This is the aerial of a toy quadcopter's 2.4 GHz receiver, which must hear its transmitter at 30 m. It is soldered into a 0.8 mm hole in a board 0.8 mm thick; from that hole at the board's upper face, the foam roof is 9.4 mm up, a foam wall 26 mm or more aft, and a plastic screw post, 4 mm thick, stands 16 mm aft with its axis 3.6 mm to one side; on that side a second foam wall begins 22 mm aft, 1.6 mm off. Three of the four motors' leads come in from the front, the craft flips and gets dropped, and the yearly need is 200,000.

A quarter wave at 2.4 GHz is 300/2.4/4 = 31 mm, but there are only 9.4 mm under the roof. So the wire rises 8 mm, turns once and runs 24 mm level. With a 2 mm bend radius that makes 31.1 mm along its axis above the board.

It runs aft, away from the three sets of motor leads at the front. Its end stays about 2 mm short of the foam wall, and it passes the screw post and the second wall with more than 1 mm to spare.

Copper wire of 0.6 mm solders directly and is stiff enough to hold its shape without a support, where a thinner strand would flop about in a flip. It has 0.1 mm of room all round in the hole. A tail of 1.5 mm goes through the board and leaves 0.7 mm below it for the solder. Cutting and a single bend are all the work there is.

CAD program (OpenSCAD, mm):

```openscad
// Antenna. Its origin is where it leaves the board. It points aft, away from the three sets of motor leads at the front.

$fn = 96;

ANTENNA_D = 0.6;
ANTENNA_RISE = 8;
ANTENNA_RUN = 24;
ANTENNA_R = 2;
ANTENNA_TAIL = 1.5;

eps = 0.01;

module bend() {
    translate([0, ANTENNA_R, ANTENNA_RISE - ANTENNA_R])
        rotate([90, 0, 90])
            rotate([0, 0, 90])
                rotate_extrude(angle = 90)
                    translate([ANTENNA_R, 0])
                        circle(d = ANTENNA_D);
}

module antenna() {
    union() {
        // upright, through the board
        translate([0, 0, -ANTENNA_TAIL])
            cylinder(d = ANTENNA_D, h = ANTENNA_TAIL + ANTENNA_RISE - ANTENNA_R + eps);

        bend();

        // run aft
        translate([0, ANTENNA_R - eps, ANTENNA_RISE])
            rotate([-90, 0, 0])
                cylinder(d = ANTENNA_D, h = ANTENNA_RUN - ANTENNA_R + eps);
    }
}

antenna();
```
